The battery door of an indoor cart closes against a flat steel jamb and must not rattle. The cart's body is open underneath, so water and dust needn't be kept out here.

- Datum: the edge of the door opening, 274 wide and 192 high.
- The jamb shows as a 10 mm strip inside that edge, along the top, the latch side and the bottom. On the hinge side there is none, and the top and bottom strips start 42 mm from that edge.
- The closed door's back face stands 3.5 mm in front of the jamb. The door's own edge is 2 mm inside the opening.
- A quarter-turn latch draws the door in. The part may push back with 30 N at most.
- It must stay in place when the door is open.
- 200 a year.

Only rattle has to be stopped, so soft open-cell foam does the job with little force. It is self-adhesive and sticks to the jamb.

The strip is 5 mm thick. The closed door squeezes it to 3.5 mm, by 30%, which takes up small errors in the door's fit. It is 7 mm wide and lies along the jamb's inner edge. Its outer edge is then 3 mm inside the opening and 1 mm inside the door's edge, so the door covers it fully.

Along its middle the strip measures about 630 mm, which makes 4,400 mm². The foam must therefore give about 4.5 kPa at that squeeze to push back with 20 N, within the 30 N allowed.

It is one C-shaped piece, cut on a steel-rule die. That leaves no joints at the corners and sets all three sides in one go.

The part in FreeCAD (millimetres):

```python
"""Door seal. Soft open-cell foam, drawn free; the door squeezes it by 30%, with 20 N. It stops rattle: the body is open below.

x = 0 is the middle of the door opening, y = 0 the floor, 120 below the opening's lower edge, and z = 0 the jamb's face. The hinge side is at -x, the door at +z.
"""

import FreeCAD as App
import Part
from FreeCAD import Vector

DOOR_W, DOOR_BOTTOM, DOOR_TOP, DOOR_GAP = 270, 122, 310, 2
OPENING_X, SILL_TOP, HEAD_BOTTOM = DOOR_W / 2 + DOOR_GAP, DOOR_BOTTOM - DOOR_GAP, DOOR_TOP + DOOR_GAP
JAMB_FROM = -95
JAMB_W = 10
JAMB_RADII = (3, 2)
SEAL_W = 7
SEAL_T = 5
outer = SEAL_W - JAMB_W
inner = -JAMB_W
thickness = SEAL_T


def rounded_block(offset, radius):
    """Block from JAMB_FROM to the opening's edge moved out by offset, with its two corners at +x rounded."""
    right = OPENING_X + offset
    block = Part.makeBox(
        right - JAMB_FROM,
        HEAD_BOTTOM - SILL_TOP + 2 * offset,
        thickness,
        Vector(JAMB_FROM, SILL_TOP - offset, 0),
    )
    corners = [
        e for e in block.Edges
        if abs(e.CenterOfMass.x - right) < 0.01 and abs(e.CenterOfMass.z - thickness / 2) < 0.01
    ]
    return block.makeFillet(radius, corners)


strip = rounded_block(outer, JAMB_RADII[0]).cut(rounded_block(inner, JAMB_RADII[1]))

result = strip
Part.show(result)
```
